The operator of a travelling welding machine stands on a low platform and needs something to hold along one side. Take the foot of the upright, on top of the platform's frame, as datum: a 38 mm corner post stands 585 mm away and ends 874 mm up, where the rail must finish level with it. A second 38 mm rail joins that post at the same height and at right angles. A knee rail is welded to the upright 442 mm up. Any point must take 300 N sideways, and 12 are made a year.

One bent tube makes both the upright and the top rail, which saves a post and a welded corner just where the hand slides. I use 38 × 3 mm tube in S235. If the upright alone takes the push, 300 N × 855 mm over 2,678 mm³ gives 96 MPa at its foot.

The rail's axis is 855 mm up, so its top is level with the post at 874 mm. The bend has a 60 mm radius on the axis, about 1.6 diameters, which calls for a mandrel.

The free end stops 12 mm short of the post's axis and is coped with a 38 mm hole saw. One more cut trims the ear that faces the other rail, so that the rail arriving at right angles finds room. That rail comes from one side only: on the other, the same trim would leave the tube's wall 5 to 8 mm clear of the post, too wide a gap to weld in 3 mm tube. The ear there stays whole, 1 to 3.5 mm from the post, which the weld can fill. The 12 rails are therefore six left-handed and six right-handed, alike but for the side of the trim. The model is the right-handed one: seen from the upright, the other rail meets the corner post from the right. A 6 mm vent, 30 mm above the foot, lets the closed tube breathe during welding.

The model, in FreeCAD:

```python
"""Handrail. A post that bends over into the top rail, coped to the corner post."""

import FreeCAD as App
import Part
from FreeCAD import Vector

PLATFORM = 625
PLATFORM_TUBE = (40, 60, 3)
POST = (38, 3)
HOOP_R = 60
POST_PITCH = PLATFORM - PLATFORM_TUBE[0]
TOP_RAIL_H = 855
HOOP_COPE = 12
HOOP_NOTCHES = [(POST_PITCH, 0), (POST_PITCH - 3.5, -29)]  # the cope, and its ear trimmed where two rails meet; at +29 on the left-handed rail
VENT = 6
UP = Vector(0, 0, 1)
RIGHT = Vector(1, 0, 0)


def rod(d, start, way, length):
    return Part.makeCylinder(d / 2, length, start, way)


def holes(d, points=((0, 0),)):
    """Through holes along z."""
    return [rod(d, Vector(x, y, 0), UP, TOP_RAIL_H + POST[0]) for x, y in points]


def bent_rod(d):
    """Post, bend and top rail as one solid bar."""
    bend_z = TOP_RAIL_H - HOOP_R
    post = rod(d, Vector(0, 0, 0), UP, bend_z)
    section = Part.Face(Part.Wire(Part.makeCircle(d / 2, Vector(0, 0, bend_z), UP)))
    bend = section.revolve(Vector(HOOP_R, 0, bend_z), Vector(0, 1, 0), 90)
    top = rod(d, Vector(HOOP_R, 0, TOP_RAIL_H), RIGHT, POST_PITCH - HOOP_COPE - HOOP_R)
    return post.multiFuse([bend, top]).removeSplitter()


rail = bent_rod(POST[0]).cut(bent_rod(POST[0] - 2 * POST[1]))
for hole in holes(POST[0], HOOP_NOTCHES):
    rail = rail.cut(hole)
rail = rail.cut(rod(VENT, Vector(0, 0, 30), RIGHT, POST[0]))

result = rail.removeSplitter()
Part.show(result)
```
